Under each inner foot of the beam we need a sliding layer that stays on the seat while the foot moves over it.

From the foot's centre: the foot is 260 mm long and 200 mm wide, ground underneath, and moves 8 mm each way lengthwise. The seat below is larger on all sides and has a 340 x 100 mm window in the middle. Two steel clamps, 160 mm long and centred on the foot, are screwed flat to the seat along its long sides; their inner faces stand 100.3 mm from the centre line. They leave 1.2 mm under the foot for the layer and its play.

The foot presses with up to 5 kN. Grease is used; the hall has dust and 5 to 40 °C. The layer may not be screwed or glued. Yearly need: 120.

The clamps are the only fixed things nearby, so the liner holds on to them. It is cut from 1 mm acetal sheet, 280 x 230 mm, with a notch in each long side. The notches are 160.6 mm long, 0.3 mm clear of a clamp at each end. The four ears left at the corners reach 15 mm past the foot's sides, round the clamps' ends, and stop the liner from moving with the foot.

Its 280 mm length covers the foot's travel: at 8 mm either way the foot's end is 138 mm from the centre, and the liner reaches 140 mm.

The seat's window leaves two bearing strips of 260 x 50 mm, so 5 kN gives 0.19 MPa, a light load for acetal. At 1 mm thick it leaves 0.2 mm of play for the foot.

CAD program (FreeCAD, mm):

```python
"""Foot liner. Its ears reach round the ends of the toe clamps, which keep it on the seat"""

import FreeCAD as App
import Part
from FreeCAD import Vector

LASER_PLAY = 0.3
RAIL_FOOT_W = 200
TOE_L = 160
LINER_T = 1
LINER_L = 280
LINER_EAR = 15

liner_w = RAIL_FOOT_W + 2 * LINER_EAR
part = Part.makeBox(LINER_L, liner_w, LINER_T, Vector(-LINER_L / 2, -liner_w / 2, 0))
corners = [e for e in part.Edges if e.BoundBox.ZLength > LINER_T / 2]
part = part.makeFillet(5, corners)

notch_l = TOE_L + 2 * LASER_PLAY
for side in (-1, 1):
    y = side * (RAIL_FOOT_W / 2 + LINER_EAR)
    notch = Part.makeBox(notch_l, 2 * LINER_EAR, LINER_T, Vector(-notch_l / 2, y - LINER_EAR, 0))
    part = part.cut(notch)

result = part
Part.show(result)
```
